The motor of a chiller's pump sits dry above the tank, and this shaft carries its torque, 0.1 Nm at 2,800 rpm, down to two plastic impellers in water-glycol at -15 to 35 °C. The impellers are stacked, each with a hub 21 mm long and a D-shaped bore, at its narrowest 8.1 mm with the flat 3.05 mm from the axis; an M4 x 10 screw with a 1 mm washer holds them from below. Measured up from the lower hub's end, a coupling of 8 mm bore reaches from 46 to 72 mm, with an M4 set screw at 52.5 mm, and the motor's shaft ends at 59 mm inside it. The impellers' height must be adjustable at assembly; 2,000 shafts a year.

Coupling and hubs both ask for 8 mm, so the shaft is one plain diameter. Strength does not decide it: even a 7 mm round would see only 16 x 100 / (3.14 x 7³) = 1.5 MPa. Stainless 304 stands the coolant. The bar is turned to length, drilled and tapped, and the flats are milled.

The lower flat drives both impellers. It is 42.3 mm long for 42 mm of hubs, and where it ends the full round forms a shoulder that the D-shaped bore cannot pass. Thanks to the extra 0.3 mm the washer tightens against the shaft's end and does not squeeze the plastic hubs.

A second flat, 9 mm long at the top, takes the set screw, so the screw cannot slip round and its burr does not jam the coupling. The shaft is 57.5 mm long and stops 1.5 mm below the motor's, which is the room for setting the impellers' height.

The model, in OpenSCAD:

```openscad
// Pump shaft.

$fn = 96;

eps = 0.01;
SHEET = 1.5;
SHAFT_D = 8;
FLAT = 3;
CHAMBER_H = 9;
WEB = 2.5;
RETURN_H = 8;
STAGE = CHAMBER_H + WEB + RETURN_H + SHEET;
SHAFT_L = 57.5;
FLAT_L = 2 * STAGE + 0.3;  // the washer seats on the shaft, not on the hubs
SEAT_L = 9;
SHAFT_TAPPED = 11;
SHAFT_DRILLED = 14;
CHAMFER = 0.3;

// A round bar along z with both ends chamfered.
module bar(r, length, c) {
    rotate_extrude()
        polygon([
            [0, 0], [r - c, 0], [r, c],
            [r, length - c], [r - c, length], [0, length]
        ]);
}

// The cutter of a driving flat on the shaft.
module flat(z, length) {
    translate([-FLAT - 2, -SHAFT_D / 2, z])
        cube([2, SHAFT_D, length]);
}

difference() {
    bar(SHAFT_D / 2, SHAFT_L, CHAMFER);
    flat(-eps, FLAT_L + eps);
    flat(SHAFT_L - SEAT_L, SEAT_L + eps);
    // M4
    translate([0, 0, -eps]) {
        cylinder(r = 2, h = SHAFT_TAPPED + eps);
        cylinder(r = 1.65, h = SHAFT_DRILLED + eps);
    }
}
```
